- Draws two jaws together on a drawing compass: at the needle, at the lead and at a folding joint. Three per compass, 600,000 a year.
- It goes in from behind. The user turns only a thumb nut in front, so the screw itself must never turn.
- Jaws: zinc, 6 mm thick over both while open; they close by about 0.1 mm as they grip. The rear jaw is 2.7 mm thick at the points but only 1.6 mm at the joint.
- Hole: cast, 2.1 mm at mid-thickness, widening to 2.28 mm at both faces.
- Nut: M2 × 0.4, 3.2 mm high, seated on the front face. The screw's end should not stand out of it.
- Load: fingers put about 0.1 N m on the nut, a pull of roughly 250 N.
- Visible and handled; it must not rust or scratch.

One screw has to serve three places, so the thinnest rear jaw, 1.6 mm, sets the way it is held. A knurled neck 2.3 mm across and only 1.2 mm long is pressed into the rear of the hole. It bites into the zinc, and the screw can't turn with the nut. A shim between the jaws backs them up during pressing.

At this volume I cold head it from C10C wire, roll the thread and nickel plate it. The head is modest, 3.8 mm across and 1 mm high, with a chamfered edge for the fingers.

The shank is 9 mm long. At 9.2 mm, 6 mm of jaws plus 3.2 mm of nut, it would end flush with the nut only while the jaws are open. Once they grip, its end would stand about 0.1 mm out of the nut, which it should not. At 9 mm the end lies about 0.1 mm inside the tightened nut. Only the last 4 mm are threaded: the 3 mm that lie in the nut while the jaws are open, and 1 mm more to draw them in.

A pull of 250 N on the M2 thread's 2.07 mm² is about 120 MPa, which this steel carries.

CAD program (CadQuery, mm):

```python
"""Clamp screw."""

import cadquery as cq

LEG_T = 6
SCREW_D = 2
DIMPLE_D = 0.8
THUMB_H = 3.2
SCREW_NECK_D = 2.3
SCREW_NECK_L = 1.2
SCREW_HEAD_D = 3.8
SCREW_HEAD_H = 1
SCREW_L = LEG_T + THUMB_H - 0.2  # the jaws close by 0.1, and the end stays 0.1 inside the nut

head = cq.Workplane("XY").circle(SCREW_HEAD_D / 2).extrude(SCREW_HEAD_H).faces(">Z").edges().chamfer(0.4)

shank = cq.Workplane("XY").circle(SCREW_D / 2).extrude(-SCREW_L).faces("<Z").edges().chamfer(0.2)
dimple = cq.Solid.makeCone(DIMPLE_D / 2, 0, DIMPLE_D / 3, pnt=cq.Vector(0, 0, -SCREW_L))

# knurled neck, drawn plain, that keys it in the rear jaw, pressed in with a shim in the slit
neck = cq.Workplane("XY").circle(SCREW_NECK_D / 2).extrude(-SCREW_NECK_L)

screw = head.union(shank.cut(dimple)).union(neck)

result = screw
```
